Design the large gear that steers one wheel of a service robot. It sits on the flange of the steering spindle. Take the flange's upper face as z = 0 and the steering axis as centre; 0° points at the pinion with the wheel straight.

The pinion has 17 teeth, module 1.5, 20° pressure angle, stands 51 away and spans z −1 to 13. The wheel must turn at a third of its speed. The spindle's seat is 30.97 in diameter. M5 screws come up through the flange at 0°, 90°, 180° and 270° on a 43 circle, and a 4 mm diamond pin at 45° on the same circle sets the angle.

The gear also carries two upright 6 mm pins, 18 long, at radius 31 and ±150°. They trip the limit switches and meet fixed stop pins, which hang down to z 14. Peak steering torque is 20 N m, in grease. Yearly need: 200.

A third of the pinion's speed means 51 teeth, and the 51 centre distance then comes out exactly. The blank is turned to 79.5 outside with a 31 bore, then hobbed; the holes are drilled in a jig and the gear is blackened.

It is 12 thick. That stays 2 under the hanging stop pins and within the pinion's face. At 20 N m a tooth carries 20 / 0.03825 = 523 N, about 70 MPa in bending, so 42CrMo4 needs no hardening here.

The bore centres the gear and the diamond pin only clocks it, so the two do not fight. The M5 threads are in the gear itself, which needs no nuts on its upper side.

The 6 mm pins sit in reamed holes through the full 12. At a stop a pin takes 20 / 0.031 = 645 N. Their holes leave 2.4 to the tooth roots.

The model, in CadQuery:

```python
"""Steering gear."""

import math
import cadquery as cq

LEAD = 0.5


def polar(r, angles):
    return [(r * math.cos(math.radians(a)), r * math.sin(math.radians(a))) for a in angles]


SQUARELY = (0, 90, 180, 270)
STEER_MODULE = 1.5
STEER_TEETH = 51
BACKLASH = 0.08
FLANGE_PCD = 43
GEAR_T = 12
GEAR_SEAT = 31
STOP_R = 31
PIN_D = 6
GEAR_PINS = polar(STOP_R, (150, -150))
GEAR_SCREWS = polar(FLANGE_PCD / 2, SQUARELY)
GEAR_SCREW_D = 5
GEAR_DOWEL_ANGLE, GEAR_DOWEL = 45, (4, 20)  # a diamond pin clocks the gear on the spindle's flange, and leaves the centring to its seat
GEAR_DOWELS = polar(FLANGE_PCD / 2, (GEAR_DOWEL_ANGLE,))


def teeth(blank, module, count, width):
    """Cuts 20 degree involute teeth in a blank; one tooth lies on +x."""
    pitch = module * count / 2
    base, tip, root = pitch * math.cos(math.radians(20)), pitch + module, pitch - 1.25 * module
    involute = lambda r: math.tan(a := math.acos(base / r)) - a
    half = lambda r: (math.pi * module / 2 - BACKLASH) / (2 * pitch) + involute(pitch) - involute(r)
    at = lambda r, a: (r * math.cos(a), r * math.sin(a))
    gap = math.pi / count
    radii = [root + (tip + 0.2 - root) * k / 4 for k in range(5)]
    rising = [at(r, half(r)) for r in radii]
    falling = [at(r, 2 * gap - half(r)) for r in reversed(radii)]
    one = (
        cq.Workplane("XY")
        .moveTo(*rising[0])
        .spline(rising[1:], includeCurrent=True)
        .threePointArc(at(radii[-1], gap), falling[0])
        .spline(falling[1:], includeCurrent=True)
        .threePointArc(at(root, gap), rising[0])
        .close()
        .extrude(width)
        .val()
    )
    gaps = [one.rotate(cq.Vector(0, 0, 0), cq.Vector(0, 0, 1), 360 * k / count) for k in range(count)]
    return blank.cut(cq.Workplane(obj=cq.Compound.makeCompound(gaps)))


def tip_d(module, count):
    return module * (count + 2)


gear = (
    cq.Workplane("XY")
    .circle(tip_d(STEER_MODULE, STEER_TEETH) / 2)
    .circle(GEAR_SEAT / 2)
    .extrude(GEAR_T)
    .edges("%CIRCLE")
    .chamfer(LEAD)
)
gear = teeth(gear, STEER_MODULE, STEER_TEETH, GEAR_T)

# Plain, reamed and tapped holes; a thread is drawn at its major diameter.
gear = (
    gear.faces(">Z")
    .workplane(origin=(0, 0, GEAR_T))
    .pushPoints(GEAR_SCREWS)
    .hole(GEAR_SCREW_D)
    .pushPoints(GEAR_PINS)
    .cskHole(PIN_D, PIN_D + 2 * LEAD, 90)
    .pushPoints(GEAR_DOWELS)
    .cskHole(GEAR_DOWEL[0], GEAR_DOWEL[0] + 2 * LEAD, 90)
)

result = gear
```
